The arm pad of a weight bench needs a skin over its foam that stands up to sweat and 600 N of leaning arms.

Heights are from the underside of the plywood board; lengths run up the pad from its two lower tips.
- Board 12 mm thick, foam on top to 53 mm, upper edge rounded to 24 mm.
- Outline: 352 mm wide at the tips and 464 mm at 286 mm up, before the corners are rounded. A V-shaped notch enters between the tips.
- Four 10 mm screw holes at 94.5 and 169.5 mm up, 62.5 mm either side of the middle, must stay open.
- A 1 mm dust cloth covers the middle of the underside. A flat steel mounting plate lies across both cloth and skin.

4,000 a year.

Sweat calls for a wipeable surface, so the skin is vinyl-faced fabric, 1 mm thick. That matches the dust cloth, and the mounting plate lies level where it crosses from one to the other.

The cover is drawn over the foam, down the board's edge and 20 mm under it. Stapling from below hides the edge and puts the staples in the plywood: through 1 mm of skin, an 8 mm leg stays inside the 12 mm board. The 20 mm band also keeps more than 20 mm away from the screw holes.

On top it follows the foam closely, with the rounded edge growing from 24 to 25 mm over the skin's thickness. A seam runs all round the shoulder, about 41 mm above the board's underside.

CAD program (FreeCAD, mm):

```python
"""Preacher cover. A seam runs round its shoulder."""

from math import cos, radians, sin, tan

import FreeCAD as App
import Part
from FreeCAD import Vector

VINYL = 1
TURN_UNDER = 20
OUTLINE = [(98, 0, 26), (0, 78, 36), (0, 176, 44), (286, 232, 30)]
thick, edge = 54, 24  # thickness, edge radius
SEAM_WIDTH, SEAM_DEPTH, SEAM_ANGLE = 1, 0.4, 30


def polar(r, angle):
    return r * cos(radians(angle)), r * sin(radians(angle))


def round_corner(last, corner, following, r):
    """Start, middle and end of the arc that rounds a corner."""
    back = (last - corner).normalize()
    ahead = (following - corner).normalize()
    half = back.getAngle(ahead) / 2
    reach = r / tan(half)
    middle = (back + ahead).normalize() * (r / sin(half) - r)
    return corner + back * reach, corner + middle, corner + ahead * reach


def pad_outline():
    corners = [(x, -y, r) for x, y, r in OUTLINE] + [c for c in OUTLINE[::-1] if c[1]]
    points = [Vector(x, y, 0) for x, y, r in corners]
    arcs = []
    for i, corner in enumerate(corners):
        following = points[(i + 1) % len(points)]
        arcs.append(round_corner(points[i - 1], points[i], following, corner[2]))
    edges = []
    for i, arc in enumerate(arcs):
        edges.append(Part.LineSegment(arcs[i - 1][2], arc[0]).toShape())
        edges.append(Part.Arc(*arc).toShape())
    return Part.Wire(edges)


outline = pad_outline()


def pad(start, top, grow=0):
    wire = outline
    if grow:
        wire = wire.makeOffset2D(grow)
    solid = Part.Face(wire).extrude(Vector(0, 0, top - start))
    return solid.translated(Vector(0, 0, start))


def cushion(start, top, radius, grow=0):
    """An outline raised to a height, with its upper edge rounded."""
    block = pad(start, top, grow)
    upper = [e for e in block.Edges if e.CenterOfMass.z > top - 0.01]
    return block.makeFillet(radius, upper)


def make_cover():
    """Vinyl, drawn over the foam and down the board's edge, and turned under it."""
    outside = cushion(-VINYL, thick, edge + VINYL, VINYL)
    padding = cushion(0, thick - VINYL, edge)
    opening = pad(-2 * VINYL, 2 * VINYL, -TURN_UNDER)
    return outside.cut(padding).cut(opening)


out, up = polar(edge + VINYL, SEAM_ANGLE)
seam_top = thick - edge - VINYL + up
seam_bottom = seam_top - SEAM_WIDTH
seam = pad(seam_bottom, seam_top, 2 * VINYL).cut(
    pad(seam_bottom, seam_top, round(out - edge - SEAM_DEPTH, 1))
)

result = make_cover().cut(seam)
Part.show(result)
```
